Halfway along each long wall of a garden storage bench, a post joins the top and bottom rails and holds the inner ends of the wall's slats. The rails are 18 thick and 424.5 mm apart, each with a mortise 25.2 × 8.2 and 23 deep at the wall's middle. Ten slats, 36 × 8 with their long edges rounded to 2, arrive from each side at mid-thickness; measured from mid-height they are evenly spaced at 41.86 mm, and their ends stop 15 mm from the post's centreline. Someone sitting at the middle of the lid can put 400 N down through the post. It lives in rain and sun, and the slats swell and shrink. The shop needs 12,000 a year.

Slat ends that stop 15 mm from the centreline ask for a post wide enough to house them. At 50 mm wide, each slat enters by 10. The mortises are 10.5 deep, which leaves a solid web of 29 mm between the two rows. Oiled acacia, 18 thick, lies flush with the rails.

Each end has a tenon 25 × 8 × 22, cut all round in one clamping. Its shoulders carry the 400 N, so the glue doesn't have to; even over the 29 × 18 web that is only 0.8 MPa.

The slat mortises are 36.6 × 8.2, to let a slat grow by 0.6 mm. Their corners have a radius of 2, like the slats' edges, which a 4 mm cutter leaves. Rounded to 2.6, the corners would touch after only 0.06 mm of growth. The legs' designer is asked for the same radius of 2 at the slats' outer ends. The mortises' mouths are chamfered by 1.5, because ten slats have to find their places together. The chamfers still leave 2.3 mm of flat edge between neighbours.

CAD program (FreeCAD, mm):

```python
"""Upright."""

import FreeCAD as App
import Part
from FreeCAD import Vector

HEIGHT = 645
EASE = 2  # radius on the long edges of all wood
FRAME_W, FRAME_T = 50, 18  # rails, uprights, stiles and lid members
SLAT_W = 36  # slats and battens
FIT = 0.2  # room for glue
TENON_L, TENON_W, TENON_T = 22, 25, 8  # round-edged, so that it fills its mortise
HOUSING_DEPTH = 10.5
HOUSING_L, HOUSING_R = SLAT_W + 0.6, 2  # room for the slat to swell, at its rounded edges too
LEAD_IN = 1.5  # chamfer on the tenons' ends and round the slats' mortises
LID_GAP = 0.5  # the hinges hold the shut lid clear of the rim, so that it can't bind
SLAT_T = 8
UNDER_RAIL = 102
SLATS = 10
UNDER_LID = HEIGHT - FRAME_T
RIM = UNDER_LID - LID_GAP
RAIL_Z = (UNDER_RAIL + FRAME_W / 2, RIM - FRAME_W / 2)
OPENING = RAIL_Z[1] - RAIL_Z[0] - FRAME_W
SLAT_PITCH = (OPENING + SLAT_W) / (SLATS + 1)


def eased_box(length, width, height, radius, axis):
    """A box centred on the origin, with its edges along the axis rounded."""
    box = Part.makeBox(
        length, width, height, Vector(-length / 2, -width / 2, -height / 2)
    )
    edges = [e for e in box.Edges if e.Curve.Direction.cross(axis).Length < 1e-6]
    return box.makeFillet(radius, edges)


stick = eased_box(OPENING, FRAME_W, FRAME_T, EASE, Vector(1, 0, 0))

x, y, r = OPENING / 2, (TENON_W - TENON_T) / 2, TENON_T / 2
a, b = Vector(x, -y, -r), Vector(x, y, -r)
c, d = Vector(x, y, r), Vector(x, -y, r)
outline = Part.Wire(
    [
        Part.LineSegment(a, b).toShape(),
        Part.Arc(b, Vector(x, y + r, 0), c).toShape(),
        Part.LineSegment(c, d).toShape(),
        Part.Arc(d, Vector(x, -y - r, 0), a).toShape(),
    ]
)
tenon = Part.Face(outline).extrude(Vector(TENON_L, 0, 0))
tenon_end = max(tenon.Faces, key=lambda f: f.CenterOfMass.x)
tenon = tenon.makeChamfer(LEAD_IN, tenon_end.Edges)

# a row of housings in each narrow face, each box centred on the face
housing = eased_box(
    HOUSING_L, 2 * HOUSING_DEPTH, SLAT_T + FIT, HOUSING_R, Vector(0, 1, 0)
)
housings = [
    housing.translated(Vector((i - (SLATS - 1) / 2) * SLAT_PITCH, side * FRAME_W / 2, 0))
    for side in (-1, 1)
    for i in range(SLATS)
]
upright = stick.cut(housings)

# the housings' mouths lie inside the outline of the narrow faces
mouths = [
    edge
    for face in upright.Faces
    if len(face.Wires) > 1
    for wire in face.Wires
    if not wire.isSame(face.OuterWire)
    for edge in wire.Edges
]

upright = upright.makeChamfer(LEAD_IN, mouths)
upright = upright.fuse(tenon).fuse(tenon.mirror(Vector(0, 0, 0), Vector(1, 0, 0)))

result = upright
Part.show(result)
```
